- Holds the ball bearing of a belt tensioner on the end of a fixed steel post.
- Take the post's end face as zero. It is 10 mm across, flush with a bearing's inner ring about it, and has an M5 thread in its middle. That ring stands still and is 15.1 mm across; the rest of its bearing turns.
- An M5 × 25 screw with a washer 15 mm wide and 2 mm thick clamps the part to the post.
- The part must shift 1 mm each way across the post, to set this belt apart from the one below.
- Bearing to carry: 10 × 26 × 12 mm. Its belt runs from 7.5 to 16.5 mm.
- A cover lies at 19.5 mm, with a 22 mm recess 4 mm deep for the screw's head.
- Belt push: up to 140 N sideways.
- 300 a year.

Adjustment comes from the bore: 7 mm round a 5 mm screw gives the 1 mm each way, with no slot to mill.

A collar of 12.5 mm, 5 mm long, stands on the post and lifts the bearing to 5 to 17 mm, so the belt runs fully on it. The journal is 9.97 mm and 12.5 mm long, half a millimetre more than the bearing. The washer therefore clamps the sleeve and doesn't load the bearing, which is held by retaining compound. Total length is 17.5 mm; with the washer it just reaches the cover's level, and the screw's head lies in the recess.

The full shift limits the collar's width. Moved by 1 mm, the end face of a 14 mm collar would reach 7.7 mm from the post's middle, 0.15 mm past the still ring, and rub on the turning part of the bearing below. At 12.5 mm the collar stays within 7.25 mm, 0.3 mm short of the still ring's edge, and still backs its own bearing's inner ring.

The thin place is the journal, with a wall of 1.5 mm. About 5 kN of screw force on 40 mm² gives 126 MPa, which steel takes easily. Friction then holds about 750 N against the belt's 140 N. Free-cutting bar suits such a short turned piece.

The part in CadQuery (millimetres):

```python
"""Idler sleeve. The post's end face is at z = -2.5, and z points away from the post."""

import cadquery as cq

SLIP = 0.03
lead = 0.3

# on the stud's end; it shifts 1 each way for the second belt, and its collar stays on the still ring below
result = (
    cq.Workplane("XY", origin=(0, 0, -2.5))
    .circle(12.5 / 2)
    .extrude(2.5 + 2.5)
    .faces(">Z")
    .edges()
    .chamfer(lead)
    .faces(">Z")
    .workplane()
    .circle((10 - SLIP) / 2)
    .extrude(15 - 2.5)
    .faces(">Z")
    .workplane()
    .hole(7)
    .faces("<Z or >Z")
    .edges()
    .chamfer(lead)
)
```
